The cast base of a floor-standing robot is assembled and wired through a 250 mm round opening in its underside, and this part closes that opening against coolant and dust (IP65). It mounts below a flat ring seat, 250 mm inside and 298 mm outside, that lies 8 mm above the floor and has eight M5 threads on a 274 mm circle; a 2.5 mm foam gasket between them is squeezed to 1.6 mm, down to a 12 mm washer at each thread. It bears only the gasket's pressure, must come off for service, and may not touch the floor, nor may its 2.75 mm high screw heads; 400 are needed a year.

The room under the seat decides this part. Of the 8 mm, the squeezed gasket takes 1.6 and a screw head 2.75, so a flat 2 mm sheet leaves 1.65 mm above the floor. A rim folded down or a dish pressed downward would use that up, and a dish pressed up into the opening would need a forming tool of its own for 400 a year.

I cut a plain disc by laser from DC01 steel and powder coat it against coolant. Its diameter is 296 mm, which covers the seat almost to its edge. That leaves 11 mm of sheet outside the screw circle, so the 12 mm washers and the foam round them are fully backed.

Eight 5.5 mm holes on the 274 mm circle give each M5 screw 0.25 mm of play all round. The screws stand about 105 mm apart, and the washers stop the sheet from being drawn up further at each one.

The part in CadQuery (millimetres):

```python
"""Hatch cover. Closes the base from below, inside its sole; z = 0 is its face on the gasket, 6.4 mm above the floor, and z points down."""

import cadquery as cq

CLEAR = {3: 3.4, 4: 4.5, 5: 5.5, 6: 6.6, 8: 9, 10: 11, 12: 13.5}
SHEET = 2

HATCH_COVER_D = 296

result = (
    cq.Workplane("XY")
    .circle(HATCH_COVER_D / 2)
    .polarArray(274 / 2, 0, 360, 8)
    .circle(CLEAR[5] / 2)
    .extrude(SHEET)
)
```
